Please design the collar round the trip button of a circuit breaker. It lines the hole in the front cover, guides the button, and keeps a passing sleeve from pressing it.

The cover is 1.5 mm steel with a 27 mm hole. On its face a radius of 27 mm about the hole's axis is free. The button is a cap, 21.5 mm across at the front and 21.8 mm at the end of its skirt. At rest its face stands 2 mm proud of the cover and its skirt ends 9 mm behind the cover's face. It is pushed in by 9 mm with about 35 N.

The button stays on its rod when the cover is taken off, so the cover and this collar must pass forward over it. The collar is fitted from the front, without tools, before the cover goes on. It sits beside live switchgear, so it must not feed a flame. One per breaker, 2,000 a year.

Snapping in from the front calls for a springy material, and the place for a flame-retardant one: polycarbonate V0, injection-moulded.

A 33 mm flange lies on the cover and stands 2 mm proud, flush with the button, so something flat brushing past cannot press it. Behind it a 26.8 mm sleeve runs 18 mm deep, the skirt's 9 mm plus the 9 mm of travel. The bore narrows from 22.7 to 22.2 mm and is open behind, so the collar draws off over the 21.8 mm button.

Two tongues, 6 mm wide and 12.4 mm long, are cut free in the sleeve. Their barbs overlap the hole's edge by 0.6 mm each. Bending them in strains the plastic by 1.5 × 2.2 × 0.6 / 12.4² = 1.3%, which polycarbonate takes. With the button at rest, the tongues can give way by only 1.0 mm together, and they need 1.2 mm to let go.

The part in CadQuery (millimetres):

```python
"""Button guard. Two tongues snap behind the cover, and the button then keeps them from giving way."""

import cadquery as cq

COVER_T = 1.5
BUTTON_D = 22
BUTTON_SKIRT = 9
BUTTON_TRAVEL = 9
GUARD_R = 16.5
GUARD_HOLE = BUTTON_D + 5
GUARD_DEPTH = BUTTON_TRAVEL + BUTTON_SKIRT


def turned(points):
    """Polygon of corners (r, z), revolved about the Z axis."""
    return cq.Workplane("XZ").polyline(points).close().revolve(360, (0, 0, 0), (0, 1, 0))


def guard_room():
    """What the button moves in; it is open behind, so the cover comes off over the button."""
    return turned([(0, 2), (BUTTON_D / 2 + 0.35, 2), (BUTTON_D / 2 + 0.1, -GUARD_DEPTH), (0, -GUARD_DEPTH)])


wall, catch = GUARD_HOLE / 2 - 0.1, -COVER_T - 0.1

catches = turned(
    [(wall - 1, catch), (wall + 0.7, catch), (wall + 0.7, catch - 0.6), (wall - 1, catch - 7)]
).intersect(cq.Workplane("XY").rect(2 * GUARD_R, 6).extrude(-GUARD_DEPTH))

body = (
    turned([(0, 2), (14, 2), (GUARD_R, 1), (GUARD_R, 0), (wall, 0), (wall, -GUARD_DEPTH), (0, -GUARD_DEPTH)])
    .faces("<Z or >Z")
    .edges("%CIRCLE")
    .fillet(1)
)

# the gap around each tongue, which stays attached at its lower end
gap = (
    cq.Workplane("YZ", origin=(-GUARD_R, 0, 0))
    .polyline([(4.5, 0), (4.5, -14), (3, -14), (3, catch), (-3, catch), (-3, -14), (-4.5, -14), (-4.5, 0)])
    .close()
    .extrude(2 * GUARD_R)
    .edges("|X and <Z")
    .fillet(0.7)
)

result = body.union(catches).cut(guard_room()).cut(gap)
```
